Where a 10 mm cable leaves the handle of a car charging connector it gets bent at every use. This part guides the bend, so that the cable keeps a radius of 30 mm or more, and sheds rain from the opening. A clamp further inside takes the cable's pull; the part only has to stay in place itself.

Datum is the handle's end face, 27 mm across, outward positive. The opening is 16 mm in diameter through a 2.5 mm wall, and behind the wall the cavity is 22 mm wide. The handle is in two halves that close round the part. Outdoors, -30 to 50 °C, 30,000 a year.

The halves close round the opening, so the boot can have a solid flange inside: 20 mm across and 2.5 mm thick, too big for the 16 mm hole. No glue or screw is needed.

The neck is 16.2 mm outside and the bore 9.2 mm. Between the hole and the 10 mm cable, its 3.5 mm wall is pressed into 3 mm, which keeps rain from running in along the sheath.

Outside, the boot must be stiff at the handle and soft at its tip. Three collars step down from 24 to 21 and 18 mm at 5 mm pitch, with grooves between them that let it flex. The last part tapers to 12.5 mm at 19 mm from the handle, where the wall is only 1.65 mm. The bend radius is to be tested.

TPE is moulded in halves parted along the axis, with a pin for the bore, so the grooves need no further slides.

The model, in CadQuery:

```python
"""Handle boot."""

import cadquery as cq

CABLE_D = 10
BOOT_BORE = CABLE_D - 0.8
SHELL = 2.5
TAIL_NECK = 16


def turned(*profile):
    """A solid of revolution about z from (diameter, z) corners."""
    return (
        cq.Workplane("XZ")
        .polyline([(d / 2, z) for d, z in profile])
        .close()
        .revolve(360, (0, 0, 0), (0, 1, 0))
    )


bore, neck = BOOT_BORE, TAIL_NECK + 0.2
ribs = [(24 - 3 * k - less, 5 * k + z) for k in range(3) for less, z in ((0, 0), (1, 3.2), (4.5, 3.5), (4.8, 4.8))]
boot = turned((bore, -SHELL - 2.5), (20, -SHELL - 2.5), (20, -SHELL), (neck, -SHELL), (neck, 0),
              *ribs, (14.5, 15), (12.5, 19), (bore, 19))

result = boot
```
